Outer half of a small gear case, 200,000 a year. Datum: output axis on the joint face; x rear, y up, z outward, in mm.

- Pins: 1.5 diameter at (0, 0), 1.0 at (4.88, 5.24), both ending at z 8.0.
- Wheels: radius 6.0 on the first pin, up to z 5.25; 5.85 on the second, up to z 6.65.
- Motor pinion: radius 1.6 at (11.45, 6.63), shaft to z 6.9.
- Other half: pegs 1.6 across, 3.6 long, at (-1.2, -13.7) and (15.6, 9.8); 1.6 mm screws at (-2, ±10.4).
- Sliding arm: wing at x -8.45 to -7.25, out to z 1.65, moving between y -14.8 and 13.4.
- Housing: front x -9.45, cheek z 2.95, side z 12, floor and ceiling y ±15.7, inner corners rounded 0.8.
- Chassis: screwed on from behind at x 19.5, y 6.63, z 1.8. Its fork grips the plates of both halves at their rear edge, x 1.8, y -11.6, with the outer prong from z 1.2.
- Board: rests at y 12.4.

At stall the last mesh carries 37 N and the wing's ends press with about 20 N. Greased, -10 to 45 °C.

The cover sets the outer ends of both gear pins, so it must be stiff: PA6 with 30% glass, injection moulded. Round chambers with 0.9 mm walls follow the wheels with 0.2 mm of room. Only between the second pin's chamber and the first pin's seat is the wall thinner: 0.36 mm up to z 6.9, and less at the seat's chamfer. Beyond that the seat is solid all round. Over each pin the roof has a small thrust face and a blind seat that shuts the pin in.

A plate 1.1 mm thick meets the other half. The upper peg, the nearer one to the second pin, fits a round hole with 0.04 mm of play and sets the position. The lower one sits in a slot that points at it and floats 0.2 mm each way, so it only stops rotation and the two can't fight over their spacing.

A rail along the front carries the wing's groove, closed at the top. A boss 3.6 mm square reaches back to the chassis; a side pin in the mould forms its screw hole. The core forms chambers, seats and groove together, so they stay true to each other. The gate is on the free end of the second pin's boss.

CAD program (FreeCAD, mm):

```python
"""Gear cover. Right (outer) half of the gear case, with the right groove and the seats for the outer ends of both pins.

The axes point as in the brief, but the origin is the housing's middle: the output axis stands at x -6.4, the joint face at z 3.75.
"""

import math

import FreeCAD as App
import Part
from FreeCAD import Vector

CUBE = 34.5
WALL = 1.4
INNER_R = 0.8
DRAFT = 0.6
GROOVE_COVE = 0.2
LEAD_IN = 0.3
HALF = CUBE / 2
FRONT = WALL - HALF
SLOPE = math.tan(math.radians(DRAFT))
STROKE, OVERRUN = 12, 0.2
ARM_TOP = 8.3
ARM_W = 7.2
BEAM_H = 3
WING_TOP, WING_T = 1.8, 1.2
WING_SPAN = 10.8
GUIDE_PLAY, GUIDE_LIP = 0.1, 0.9  # the wings run in two grooves of the gear case
WING_Y = FRONT + GUIDE_LIP + GUIDE_PLAY
LOWEST = BEAM_H + OVERRUN - ARM_TOP
HIGHEST = LOWEST + STROKE
MODULE = 0.3
LAST_MODULE = 0.4
RACK_MODULE = 0.5
BACKLASH = 0.2
WHEEL_FORM = (-0.5, 1, BACKLASH)
MOTOR_TEETH = 8
FIRST_TEETH, SECOND_TEETH, THIRD_TEETH, OUTPUT_TEETH = (37, 9), (39, 10), (38, 8), (28, 18)  # wheel, pinion
FIRST_B = 1.1
SECOND_B = 1
THIRD_B = 1
OUTPUT_B = 2.4
WHEEL_GAP = 0.3
END_PLAY = 0.1
GATE_R = 3.1
DIMPLE_D = 1.4
IDLER_PIN_D = 1
OUTPUT_PIN_D = 1.5
PIN_PLAY = 0.02
PIN_CAP = 0.9
MESH_SET = 0.04  # the tooth forces take up 0.05 to 0.07 of play, so the axes stand this much closer: the contact ratio stays over 1.2 under load
UP = Vector(0, 0, 1)
OUTPUT_AXIS = Vector(-6.4, 0, 0)
IDLER_ANGLE, MOTOR_ANGLE = 47, 12  # from one axis to the next
PINION_R = RACK_MODULE * OUTPUT_TEETH[1] / 2
IDLER_AXIS = OUTPUT_AXIS + App.Rotation(UP, IDLER_ANGLE).multVec(Vector(LAST_MODULE * (OUTPUT_TEETH[0] + THIRD_TEETH[1]) / 2 - MESH_SET, 0, 0))
MOTOR_AXIS = IDLER_AXIS + App.Rotation(UP, MOTOR_ANGLE).multVec(Vector(MODULE * (FIRST_TEETH[0] + MOTOR_TEETH) / 2 - MESH_SET, 0, 0))
CASE_WALL, PLATE_T, CASE_H, PLATE_END = 0.9, 1.1, 15.6, -4.6
SIDE_PLAY, TIP_ROOM = 0.15, 0.25
CASE_SCREW_Y = -8.4
CASE_SCREW_Z = 10.4
CASE_BOSS_D = 3.6
CASE_PILOT, CASE_CLEAR = 1.25, 1.8
PEG_D = 1.6
PEG_PLAY = 0.04
PEGS = ((-7.6, -13.7), (9.2, 9.8))
PEG_FLOAT = 0.2  # each way, of the lower peg in its slot
PIN_BOSS_D, THRUST_D, THRUST_H = 3.4, 3, 0.15
GATE_TRACK_H = 0.1  # a ring in the cover's roof over the wheels' dimples, so that a gate's vestige of 0.5 runs free
SLEEVE_L = 7
SEAT_PLAY = 0.08
TIE_END, TIE_PILOT_L = 13.1, 4.6  # the boss on the cover's rear, to which the chassis is screwed
SPLIT = ARM_W / 2 + SIDE_PLAY
MOTOR_FACE = SPLIT - PLATE_T
GROOVE_FLOOR = WING_SPAN / 2 + GUIDE_PLAY
GROOVE_TOP = ARM_TOP + HIGHEST + OVERRUN - WING_TOP
RAIL_W = GUIDE_LIP + WING_T + 2 * GUIDE_PLAY + CASE_WALL
RAIL_BACK = GROOVE_FLOOR + PLATE_T
WEB_Y = OUTPUT_AXIS.x - PINION_R + RACK_MODULE + TIP_ROOM  # the wall behind the rack
WEB_BACK = WEB_Y + CASE_WALL
TIE_AT = (SPLIT + CASE_BOSS_D / 2, MOTOR_AXIS.y)
OUTPUT_FACE = SPLIT + END_PLAY + THRUST_H + OUTPUT_B  # the right face of each wheel
THIRD_FACE = OUTPUT_FACE + WHEEL_GAP + THIRD_B
SECOND_FACE = THIRD_FACE + WHEEL_GAP + SECOND_B
FIRST_FACE = SECOND_FACE + WHEEL_GAP + FIRST_B
CASE_END = FIRST_FACE + END_PLAY + THRUST_H + PLATE_T
MOTOR_D = 10
MOTOR_FLATS = 8
MOTOR_BOSS_D = 3.5
SHAFT_L = 8
BOARD_Z = 12.4
CASE_SCREWS = [(CASE_SCREW_Y, side * CASE_SCREW_Z) for side in (-1, 1)]


def tip_radius(teeth, form=WHEEL_FORM, module=MODULE):
    return module * (teeth / 2 + form[0] + form[1])


OUTPUT_ROOM = tip_radius(SECOND_TEETH[0]) + TIP_ROOM
IDLER_ROOM = tip_radius(THIRD_TEETH[0]) + TIP_ROOM
MOTOR_ROOM = MOTOR_BOSS_D / 2 + LEAD_IN
SLEEVE = SEAT_PLAY + CASE_WALL + SLEEVE_L * SLOPE  # from the motor to the outside of its pocket


def at(axis, z):
    """The point of a gear axis at this height."""
    return Vector(axis.x, axis.y, z)


def drafted_drum(axis, radius, z, height):
    """A round drum that narrows upward by the draft."""
    return Part.makeCone(radius, radius - height * SLOPE, height, at(axis, z))


def case_plate(z, front):
    """The plate on which the halves of the gear case meet, from front rearward."""
    length, width = MOTOR_D + 2 * SLEEVE, MOTOR_FLATS + 2 * SLEEVE
    sleeve = Part.makeBox(length, width, PLATE_T, at(MOTOR_AXIS, z) - Vector(length / 2, width / 2, 0))
    corners = [e for e in sleeve.Edges if e.BoundBox.ZLength > PLATE_T / 2]
    return Part.makeCylinder(OUTPUT_ROOM + CASE_WALL, PLATE_T, at(OUTPUT_AXIS, z)).multiFuse([
        Part.makeCylinder(IDLER_ROOM + CASE_WALL, PLATE_T, at(IDLER_AXIS, z)),
        sleeve.makeFillet(CASE_WALL, corners),
        Part.makeBox(PLATE_END - front, CASE_H + BOARD_Z, PLATE_T, Vector(front, -CASE_H, z)),
        Part.makeBox(WEB_BACK - front, 2 * CASE_H, PLATE_T, Vector(front, -CASE_H, z)),
        Part.makeBox(MOTOR_AXIS.x - front, BOARD_Z - MOTOR_AXIS.y, PLATE_T, Vector(front, MOTOR_AXIS.y, z)),  # the board lies on this edge
    ]).removeSplitter()


def rail_outline(z):
    """A guide rail from the side, its front corners clear of the housing's inner rounding."""
    points = [
        (FRONT, INNER_R - CASE_H),
        (FRONT + INNER_R, -CASE_H),
        (FRONT + RAIL_W, -CASE_H),
        (FRONT + RAIL_W, CASE_H),
        (FRONT + INNER_R, CASE_H),
        (FRONT, CASE_H - INNER_R),
    ]
    return Part.Face(Part.makePolygon([Vector(x, y, z) for x, y in points + points[:1]]))


def slide_room():
    """The room of the slider's wings in the guide grooves, whose upper ends park it."""
    room = Part.makeBox(WING_T + 2 * GUIDE_PLAY, CUBE, 2 * GROOVE_FLOOR, Vector(WING_Y - GUIDE_PLAY, GROOVE_TOP - CUBE, -GROOVE_FLOOR))
    return room.makeFillet(GROOVE_COVE, [e for e in room.Edges if abs(e.Length - CUBE) < 1e-4])


DRUMS = [  # axis, radius and roof of the chambers of the gear cover
    (OUTPUT_AXIS, OUTPUT_ROOM, SECOND_FACE + END_PLAY + THRUST_H),
    (IDLER_AXIS, IDLER_ROOM, FIRST_FACE + END_PLAY + THRUST_H),
    (MOTOR_AXIS, MOTOR_ROOM, MOTOR_FACE + SHAFT_L + TIP_ROOM),
]


def gear_chambers():
    """The room of the gears under the gear cover, with the thrust faces and the seats of both pins."""
    chambers = []
    for (axis, radius, roof), pin in zip(DRUMS, (OUTPUT_PIN_D, IDLER_PIN_D, None)):
        chamber = drafted_drum(axis, radius, SPLIT, roof - SPLIT)
        if pin:
            seat_r = (pin + PIN_PLAY) / 2
            thrust = at(axis, roof - THRUST_H)
            track = Part.makeCylinder(GATE_R + DIMPLE_D / 2, GATE_TRACK_H, at(axis, roof))
            track = track.cut(Part.makeCylinder(GATE_R - DIMPLE_D / 2, GATE_TRACK_H, at(axis, roof)))
            chamber = chamber.cut(Part.makeCylinder(THRUST_D / 2, THRUST_H, thrust))
            chamber = chamber.multiFuse([
                Part.makeCylinder(seat_r, CASE_END + END_PLAY + THRUST_H - roof, thrust),
                Part.makeCone(seat_r + LEAD_IN, seat_r, LEAD_IN, thrust),
                track,
            ])
        chambers.append(chamber)
    return chambers[0].multiFuse(chambers[1:]).removeSplitter()


def tie_pilot():
    """The pilot hole for the screw that ties the chassis to the gear cover, from the rear."""
    z, y = TIE_AT
    rearward = Vector(1, 0, 0)
    hole = Part.makeCylinder(CASE_PILOT / 2, 2 * TIE_PILOT_L, Vector(TIE_END - TIE_PILOT_L, y, z), rearward)
    return hole.fuse(Part.makeCone(CASE_PILOT / 2, CASE_PILOT / 2 + LEAD_IN, LEAD_IN, Vector(TIE_END - LEAD_IN, y, z), rearward))


def peg_slot(radius, z):
    """Outline of the slot for the lower peg, which points at the upper one."""
    lower, upper = [Vector(x, y, z) for x, y in PEGS]
    along = (upper - lower).normalize()
    across = Vector(-along.y, along.x, 0)
    start, end = lower - along * PEG_FLOAT, lower + along * PEG_FLOAT
    side = across * radius
    tip = along * radius
    return Part.Wire([
        Part.LineSegment(start - side, end - side).toShape(),
        Part.Arc(end - side, end + tip, end + side).toShape(),
        Part.LineSegment(end + side, start + side).toShape(),
        Part.Arc(start + side, start - tip, start - side).toShape(),
    ])


def tie_outline(z, inset):
    """Outline of the tie boss, moved inward all round."""
    x1, x2 = MOTOR_AXIS.x + inset, TIE_END - inset
    y1, y2 = MOTOR_AXIS.y - CASE_BOSS_D / 2 + inset, MOTOR_AXIS.y + CASE_BOSS_D / 2 - inset
    return Part.makePolygon([Vector(x, y, z) for x, y in ((x1, y1), (x2, y1), (x2, y2), (x1, y2), (x1, y1))])


room, chambers, pilot = slide_room(), gear_chambers(), tie_pilot()
cover = case_plate(SPLIT, FRONT + RAIL_W / 2)
bodies = [rail_outline(SPLIT).extrude(Vector(0, 0, RAIL_BACK - SPLIT))]
for axis, radius, roof in DRUMS:
    bodies.append(drafted_drum(axis, radius + CASE_WALL, SPLIT + PLATE_T, roof - SPLIT))
for axis, _, roof in DRUMS[:2]:
    bodies.append(Part.makeCylinder(PIN_BOSS_D / 2, CASE_END + PIN_CAP - roof, at(axis, roof)))
# tie boss, through which the chassis takes the tilt of the push
bodies.append(Part.makeLoft([tie_outline(SPLIT, 0), tie_outline(SPLIT + CASE_BOSS_D, CASE_BOSS_D * SLOPE)], True, True))
cover = cover.multiFuse(bodies).removeSplitter()
cover = cover.cut(pilot).cut(room).cut(chambers)
for x, y in CASE_SCREWS:
    cover = cover.cut(Part.makeCylinder(CASE_CLEAR / 2, PLATE_T, Vector(x, y, SPLIT)))
# the upper peg, the nearer one to the idler pin, locates the cover; the lower one, in a slot that points at it, only keeps the cover from turning
peg_r = (PEG_D + PEG_PLAY) / 2
mouth_r, mouth_h = peg_r + LEAD_IN, 1.5 * LEAD_IN
upper = Vector(*PEGS[1], SPLIT)
cover = cover.cut(Part.makeCylinder(peg_r, PLATE_T, upper))
cover = cover.cut(Part.Face(peg_slot(peg_r, SPLIT)).extrude(Vector(0, 0, PLATE_T)))
cover = cover.cut(Part.makeCone(mouth_r, mouth_r - mouth_h, mouth_h, upper))
cover = cover.cut(Part.makeLoft([peg_slot(mouth_r, SPLIT), peg_slot(mouth_r - mouth_h, SPLIT + mouth_h)], True, True))

result = cover.removeSplitter()
Part.show(result)
```
